The base frame of a salad doser has four corner posts. At each end two of these rails join the posts, one high and one low. 48 a year.

- Posts: 60 mm square, inner faces 578 mm apart.
- The upper rail's top carries the edge of a deck whose underside is 940 mm above the floor. The lower rail's middle is at 220 mm.
- Outside, the rail may not stand proud of the posts, because a pad lies across both. The end panel lies on the posts, between the two rails.
- On one end of the base, pads of 100 x 40 mm are joined to the outer faces, 111 mm to one side of the rail's middle and 299 mm to the other, where the pad straddles rail and post.
- Worst load: 3.5 kN downward, taken at mid-span.
- Hosed daily; no water may stay inside.

I saw the rail from 60 mm square tube of 304 with a 3 mm wall, 578 mm long, with square ends. Matching the posts' width puts both outer faces in one plane and lets the weld close each end completely, so no cap is needed and no water gets in.

Taken as simply supported, 3.5 kN at mid-span gives 3,500 x 578 / 4 = 506 N·m. The section modulus is about 12,000 mm³, so the stress is roughly 42 MPa, well below what 304 bears. The welded ends lower it further.

The flat part of each face is about 52 mm high, which seats the 40 mm pads with room for their welds. No holes are drilled, so the tube stays sealed, and the same piece serves high and low.

The model, in build123d:

```python
"""Base end rail, drawn upright: z runs along it, from one end at z = 0."""

from functools import cache
from build123d import *

POST, POST_WALL = 60, 3
BASE_X = (-2120, -1482)


def box_tube(w, h, wall):
    with BuildSketch(mode=Mode.PRIVATE) as section:
        RectangleRounded(w, h, wall + 1)
        RectangleRounded(w - 2 * wall, h - 2 * wall, 1, mode=Mode.SUBTRACT)
    return section.sketch


@cache
def square_tube(size, wall, length):
    with BuildPart() as tube:
        extrude(box_tube(size, size, wall), length)
    return tube.part


BASE_W = BASE_X[1] - BASE_X[0]

result = square_tube(POST, POST_WALL, BASE_W - POST)
```
